Screwed on a spindle shaft's M30×1.5 thread, this piece clamps the front bearing's inner ring (39 mm shoulder) and is the turning half of an air-fed dust seal. Distances run forwards from the bearing's face. The shaft's thread ends 18 mm ahead. A fixed cap surrounds the piece, with bores of 38.3 mm from 1 to 5.5 mm, 43 mm up to 9.5 mm (the air inlet groove), 38.8 mm up to 11.5 mm and 48.8 mm up to its open front at 18.5 mm. Most of the air must leave forwards. Plunging and bearing preload put 790 N on the thread, at up to 21,000 rpm. Only the front face can be reached once it is fitted, and the balance may need a trim there. 1,500 a year.

The thread, the face on the bearing and the seal's lands must run true to one another, so all are turned in one chucking. Aluminium 7075 keeps the piece light, which keeps any error of balance small, and 790 N is little for an M30 thread.

A 38 mm neck stays within the bearing ring's 39 mm shoulder. It leaves 0.15 mm of gap in the inner bore and 0.4 mm in the outer one, so air from the groove finds its easier way forwards. In front the piece steps up to a 48 mm head, 6 mm thick, again with 0.4 mm around it. Dust would have to turn two corners against the air. The total length is 18 mm, which leaves the face 0.5 mm behind the cap's.

The head has four 3.5 mm holes, 4 mm deep, for a pin spanner. Between them are four M3 holes on the same 39 mm circle, which take grub screws as trim weights. Nothing in its shape keeps the piece from unscrewing when the spindle brakes, so thread locker holds it on the shaft, and any grub screws in it.

The part in FreeCAD (millimetres):

```python
"""Locknut. Its front face is at z = 0, and z runs rearward to the bearing's face at z = 18.

Names ending in _X are stations behind the shaft's nose.
"""

from math import cos, radians, sin, tan

import FreeCAD as App
import Part
from FreeCAD import Vector

EDGE = 0.5
PITCH = {3: 0.5, 4: 0.7, 5: 0.8, 8: 1.25}
CORE = {3: 2.5, 4: 3.3, 5: 4.2, 8: 6.8}
TAP_ROOM = 3
DRILL_POINT = 140
CAP_X = 30.5
CAP_L = 15.5
HOUSING_X = CAP_X + CAP_L
CAP_SPIGOT_L = 3
FRONT_X = HOUSING_X + CAP_SPIGOT_L
LOCK_THREAD = 30
LOCK_D, LOCK_HEAD_L, LOCK_NECK_D = 48, 6, 38
PIN_HOLES, PIN_PCD, PIN_D, PIN_DEPTH = 4, 39, 3.5, 4
TRIM_CIRCLE, TRIM_SCREW, TRIM_TAP = (PIN_PCD, 4, 45), 3, 3  # for grub screws, if the balance needs a trim after running in
FACE_GAP = 0.5
LOCK_X = CAP_X + FACE_GAP
LOCK_L = FRONT_X - LOCK_X


def rims(piece, *circles):
    """The circular edges at each (diameter, z)."""
    return [e for e in piece.Edges if isinstance(e.Curve, Part.Circle)
            and any(abs(2 * e.Curve.Radius - d) < 0.1 and abs(e.Curve.Center.z - z) < 0.01 for d, z in circles)]


def circle(pcd, count, start=0):
    angles = [radians(start + i * 360 / count) for i in range(count)]
    return [Vector(pcd / 2 * cos(a), pcd / 2 * sin(a), 0) for a in angles]


def drill(piece, places, d, depth, thread=None, thread_l=0, point=DRILL_POINT):
    """Blind holes with the drill's point, tapped at the mouth if a thread is given."""
    tip = Part.makeCone(d / 2, 0, d / 2 / tan(radians(point / 2)), Vector(0, 0, depth))
    tool = Part.makeCylinder(d / 2, depth).fuse(tip)
    if thread:
        tool = tool.fuse(Part.makeCylinder(thread / 2, thread_l))
    tool = tool.removeSplitter()
    return piece.cut([tool.translated(place) for place in places])


def tap(piece, places, size, depth):
    return drill(piece, places, CORE[size], depth + TAP_ROOM * PITCH[size], size, depth)


nut = Part.makeCylinder(LOCK_D / 2, LOCK_HEAD_L)
nut = nut.fuse(Part.makeCylinder(LOCK_NECK_D / 2, LOCK_L)).removeSplitter()
nut = nut.makeChamfer(EDGE, rims(nut, (LOCK_D, 0), (LOCK_NECK_D, LOCK_L)))
nut = nut.cut(Part.makeCylinder(LOCK_THREAD / 2, LOCK_L + 2, Vector(0, 0, -1)))
nut = drill(nut, circle(PIN_PCD, PIN_HOLES), PIN_D, PIN_DEPTH)
nut = tap(nut, circle(*TRIM_CIRCLE), TRIM_SCREW, TRIM_TAP)

result = nut
Part.show(result)
```
